Body of an air-driven swivel unit; 600 a year. Datum: middle of the underside, x lengthwise, y across, z up; mm.
- Two pistons, bore 40, along x at y ±30, z 31.5; their seals pass the gear's opening at assembly
- Gear on the z axis: 33 across, z 24 to 39
- Bearings: 52 × 7 from z 53.8, sliding in; 37 × 7 from z 5, pressed in. Preload pushes them toward each other
- End caps seal at x ±87, six M5 each
- Air A: from (y −35, z 5.5) at the left end to (0, 23) at the right. Air B: (35, 6) at both ends
- Below: a sleeve 58 across with flats 44 apart enters 2.8 and must not turn
- Mounting from both faces: M10 at x ±35, sleeve seats 14
- Switch holder on top, 40 × 45 from x −72, notched 16 × 18 at its left end, held by an M3 at x −45.5
- Name plate 43.5 × 11 × 0.5, glued into the front at z 31.5
- Loads: 6 bar; 2,250 N sideways through the bearings, and 800 N down through the upper one
- Light, indoor use

Two long bores and two air lines run parallel through the body, so I extrude 6061-T6 with all four in the section. Drilled, a 4.2 mm gallery 174 mm long would be 41 diameters deep. The bar, extruded with cylinders of 39, is sawn, milled, bored to 40.04 and hard anodised, and the cylinders are polished for the seals. The bearing seats and the 14 mm seats of the centring sleeves are masked: the coating would close them by 0.03, and neither the upper bearing nor the centring sleeves would slide in.

Line A has to change sides. A cross drilling at x 47 and a slanted 4 mm hole take it up to (0, 23).

Both bearing seats end at shoulders between the bearings, so the preload closes through solid metal. About 2 mm remains between each seat and the cylinders. Where the gear room opens into a cylinder, the bore widens to 41.2 with 14° ramps, and a piston seal passes without touching the opening's rim.

A collar 60 across and 3 high surrounds the upper part of the upper bearing. The pocket below, 44.15 wide and 3 deep, holds the sleeve by its flats. The pocket on top reaches x −32, over the upper seat of the left M10, which spans x −42 to −28: a switch holder that filled the pocket would cover the hole. I therefore ask the holder's designer for a notch through its full height, 15 wide, from its right end to x −42.5 and rounded about the M10's axis. That clears the 14 mm seat by 0.5 and leaves 1.3 beside a 3.4 hole for the M3. The pocket keeps its full outline, as the holder still rests in it on both sides of the notch.

CAD program (CadQuery, mm):

```python
"""Housing."""

import math
import cadquery as cq

M3 = (3, 0.5, 2.5)
M5 = (5, 0.8, 4.2)
M10 = (10, 1.5, 8.5)
DRILL_ANGLE = 118
MOUTH = 0.2
EDGE, LEAD_IN = 0.3, 0.5  # broken edges, and chamfers where a part goes in
LENGTH, WIDTH, HEIGHT = 174, 111, 57
TOP_CHAMFER, LOW_CHAMFER = 4.5, 9
BORE_D, BORE_Y, BORE_Z = 40, 30, 31.5  # level with the middle of the gear
CYLINDER_D = BORE_D + 0.04  # as bored: the anodising closes it to 40.01, within H8
BORE_LEAD, BORE_LEAD_ANGLE = 1, 30  # for the pistons' seals
UNDERCUT_D, UNDERCUT_X, UNDERCUT_ANGLE = 41.2, 14.5, 14  # ramped: a piston seal passes the gear's window without touching its rim
COLLAR_D, COLLAR_H = 60, 3
MOUNT_X, MOUNT_SEAT_D = 35, 14  # M10, with seats for centring sleeves
MOUNT_SEAT_DEPTH, MOUNT_THREAD_DEPTH = 7, 23  # from both faces
SENSOR_X, SENSOR_W, SENSOR_DEPTH, SENSOR_R = (-72, -32), 45, 1.5, 4  # pocket for the user's switch holder
TONGUE_X, TONGUE_W = -56, 18
SENSOR_SCREW_X = -45.5
SENSOR_THREAD, SENSOR_DRILLED = 6, 7.5
SOCKET_X, SOCKET_Y, SOCKET_R = 44.15, 61, 11  # takes the sleeve by its flats
SOCKET_DEPTH = 3
PLATE_L, PLATE_W, PLATE_T, PLATE_Z, PLATE_GAP = 43.5, 11, 0.5, 31.5, 0.25
UPPER_BEARING, UPPER_BEARING_Z = (40, 52, 7), 53.8  # 61808
LOWER_BEARING, LOWER_BEARING_Z = (25, 37, 7), 5  # 61805
UPPER_SEAT_D = UPPER_BEARING[1] + 0.01
LOWER_SEAT_D = LOWER_BEARING[1] - 0.012
UPPER_RELIEF_D, UPPER_RELIEF_DEPTH = 48, 0.3  # clears the inner ring
GEAR_ROOM_D, GEAR_ROOM_Z, THROAT_D = 34, 21, 32
AIR_D = M5[2]
GALLERY_A, GALLERY_B = (-35, 5.5), (35, 6)  # the housing's whole length; extruded, as a drill would have to go 41 diameters deep
CROSS_X, CROSS_Z, CROSS_SEAT_Y = 47, 4.5, -47.5  # takes A to the middle of the housing
CROSS_END_Y = 1
SLANT_D, SLANT_MOUTH = 4, (0, 23)  # takes A up to its mouth at the right end
PLUG_SEAT_D = 6
PLUG_THREAD = 6.6
SCREW_THREAD = 12
SCREW_DRILLED = 14.5
TOP_SCREWS = [(-50, 52), (50, 52)]
MIDDLE_SCREWS = [(-7.5, 51), (7.5, 5.5)]
THIN_LOW_SCREWS = [(-50, 12), (50, 12)]
THICK_LOW_SCREWS = [(-50, 13.5), (50, 13.5)]  # at the left end, clear of the cross drillings in its cap
THICK_SCREWS = TOP_SCREWS + MIDDLE_SCREWS + THICK_LOW_SCREWS
THIN_SCREWS = TOP_SCREWS + MIDDLE_SCREWS + THIN_LOW_SCREWS
BORES = [(-BORE_Y, BORE_Z), (BORE_Y, BORE_Z)]
UNDERCUT_RAMP = (UNDERCUT_D - CYLINDER_D) / 2 / math.tan(math.radians(UNDERCUT_ANGLE))
SLANT_FROM = cq.Vector(LENGTH / 2, *SLANT_MOUTH)
SLANT_TO = cq.Vector(CROSS_X, SLANT_MOUTH[0], CROSS_Z)


def drill_point(d):
    return d / 2 / math.tan(math.radians(DRILL_ANGLE / 2))


def facing(at, out):
    """A place on a face that looks along out; holes go the other way."""
    return cq.Location(cq.Plane(origin=at, normal=out))


def turned(points):
    """Revolves (r, z) points about z."""
    return cq.Workplane("XZ").polyline(points).close().revolve(360, (0, 0, 0), (0, 1, 0)).val()


def bored(d, depth, lead=0):
    mouth = [(d / 2 + lead, 0), (d / 2, -lead)] if lead else [(d / 2, 0)]
    return turned([(0, 0)] + mouth + [(d / 2, -depth), (0, -depth)])


def drilled(d, depth):
    return turned([(0, 0), (d / 2, 0), (d / 2, -depth), (0, -depth - drill_point(d))])


def tapped(thread, depth, drilled_to):
    d, core = thread[0], thread[2]
    return turned([
        (0, 0), (d / 2 + MOUTH, 0), (d / 2, -MOUTH), (d / 2, -depth),
        (core / 2, -depth), (core / 2, -drilled_to), (0, -drilled_to - drill_point(core)),
    ])


def cylinder_bore():
    """A piston's bore from end to end, with its seal leads and undercut."""
    r = CYLINDER_D / 2
    lead = BORE_LEAD * math.tan(math.radians(BORE_LEAD_ANGLE))
    half = [
        (0, LENGTH / 2),
        (r + lead, LENGTH / 2),
        (r, LENGTH / 2 - BORE_LEAD),
        (r, UNDERCUT_X + UNDERCUT_RAMP),
        (UNDERCUT_D / 2, UNDERCUT_X),
    ]
    return turned(half + [(x, -z) for x, z in reversed(half)])


def body_outline(height):
    """The chamfered section of housing and caps, as (y, z)."""
    y, knee = WIDTH / 2, HEIGHT - TOP_CHAMFER
    half = [(y - LOW_CHAMFER, 0), (y, LOW_CHAMFER), (y, knee), (y - (height - knee), height)]
    return half + [(-y, z) for y, z in reversed(half)]


top = HEIGHT + COLLAR_H
housing = (
    cq.Workplane("YZ")
    .polyline(body_outline(HEIGHT)).close()
    .pushPoints([GALLERY_A, GALLERY_B]).circle(AIR_D / 2)
    .extrude(LENGTH / 2, both=True)
)
housing = housing.union(
    cq.Workplane(obj=turned([(0, HEIGHT), (COLLAR_D / 2, HEIGHT), (COLLAR_D / 2, top - EDGE), (COLLAR_D / 2 - EDGE, top), (0, top)]))
)
for at in BORES:
    housing = housing.cut(cylinder_bore().moved(facing((0, *at), (1, 0, 0))))
for side, screws in ((-1, THICK_SCREWS), (1, THIN_SCREWS)):
    for at in screws:
        housing = housing.cut(tapped(M5, SCREW_THREAD, SCREW_DRILLED).moved(facing((side * LENGTH / 2, *at), (side, 0, 0))))

# Top: sensor pocket, upper bearing seat and gear room
pocket = (
    cq.Workplane("XY", origin=(0, 0, HEIGHT))
    .polyline([
        (SENSOR_X[0], -SENSOR_W / 2), (SENSOR_X[1], -SENSOR_W / 2),
        (SENSOR_X[1], SENSOR_W / 2), (SENSOR_X[0], SENSOR_W / 2),
        (SENSOR_X[0], TONGUE_W / 2), (TONGUE_X, TONGUE_W / 2),
        (TONGUE_X, -TONGUE_W / 2), (SENSOR_X[0], -TONGUE_W / 2),
    ])
    .close()
    .extrude(-SENSOR_DEPTH)
    .edges("|Z").edges("<X or >X").fillet(SENSOR_R)
)
housing = housing.cut(pocket)
housing = housing.cut(
    tapped(M3, SENSOR_THREAD, SENSOR_DRILLED).moved(cq.Location((SENSOR_SCREW_X, 0, HEIGHT - SENSOR_DEPTH)))
)
housing = housing.cut(turned([
    (0, top),
    (UPPER_SEAT_D / 2 + LEAD_IN, top),
    (UPPER_SEAT_D / 2, top - LEAD_IN),
    (UPPER_SEAT_D / 2, UPPER_BEARING_Z),
    (UPPER_RELIEF_D / 2, UPPER_BEARING_Z),
    (UPPER_RELIEF_D / 2, UPPER_BEARING_Z - UPPER_RELIEF_DEPTH),
    (GEAR_ROOM_D / 2, UPPER_BEARING_Z - UPPER_RELIEF_DEPTH),
    (GEAR_ROOM_D / 2, GEAR_ROOM_Z),
    (THROAT_D / 2, GEAR_ROOM_Z),
    (THROAT_D / 2, 0),
    (0, 0),
]))

# Underside: the sleeve's socket and the lower bearing seat
housing = housing.cut(
    cq.Workplane("XY").rect(SOCKET_X, SOCKET_Y).extrude(SOCKET_DEPTH).edges("|Z").fillet(SOCKET_R)
)
housing = housing.cut(
    bored(LOWER_SEAT_D, LOWER_BEARING_Z + LOWER_BEARING[2] - SOCKET_DEPTH, LEAD_IN)
    .moved(facing((0, 0, SOCKET_DEPTH), (0, 0, -1)))
)

# Mounting holes
for x in (-MOUNT_X, MOUNT_X):
    housing = housing.cut(bored(MOUNT_SEAT_D, COLLAR_H).moved(cq.Location((x, 0, top))))
    housing = housing.cut(bored(M10[2], top).moved(cq.Location((x, 0, top))))
    for place in (cq.Location((x, 0, HEIGHT)), facing((x, 0, 0), (0, 0, -1))):
        housing = housing.cut(bored(MOUNT_SEAT_D, MOUNT_SEAT_DEPTH).moved(place))
        housing = housing.cut(
            bored(M10[0], MOUNT_THREAD_DEPTH - MOUNT_SEAT_DEPTH, MOUTH)
            .moved(place * cq.Location((0, 0, -MOUNT_SEAT_DEPTH)))
        )

# Front: name plate recess and the crossing of line A
housing = housing.cut(
    cq.Workplane("XZ", origin=(0, -WIDTH / 2, PLATE_Z))
    .slot2D(PLATE_L + 2 * PLATE_GAP, PLATE_W + 2 * PLATE_GAP)
    .extrude(-PLATE_T)
)
housing = housing.cut(
    bored(PLUG_SEAT_D, WIDTH / 2 + CROSS_SEAT_Y).moved(facing((CROSS_X, -WIDTH / 2, CROSS_Z), (0, -1, 0)))
)
housing = housing.cut(
    tapped(M5, PLUG_THREAD, CROSS_END_Y - CROSS_SEAT_Y).moved(facing((CROSS_X, CROSS_SEAT_Y, CROSS_Z), (0, -1, 0)))
)
way = SLANT_FROM - SLANT_TO
housing = housing.cut(
    drilled(SLANT_D, way.Length + SLANT_D).moved(facing(SLANT_FROM + way.normalized() * SLANT_D, way))
)

result = housing
```
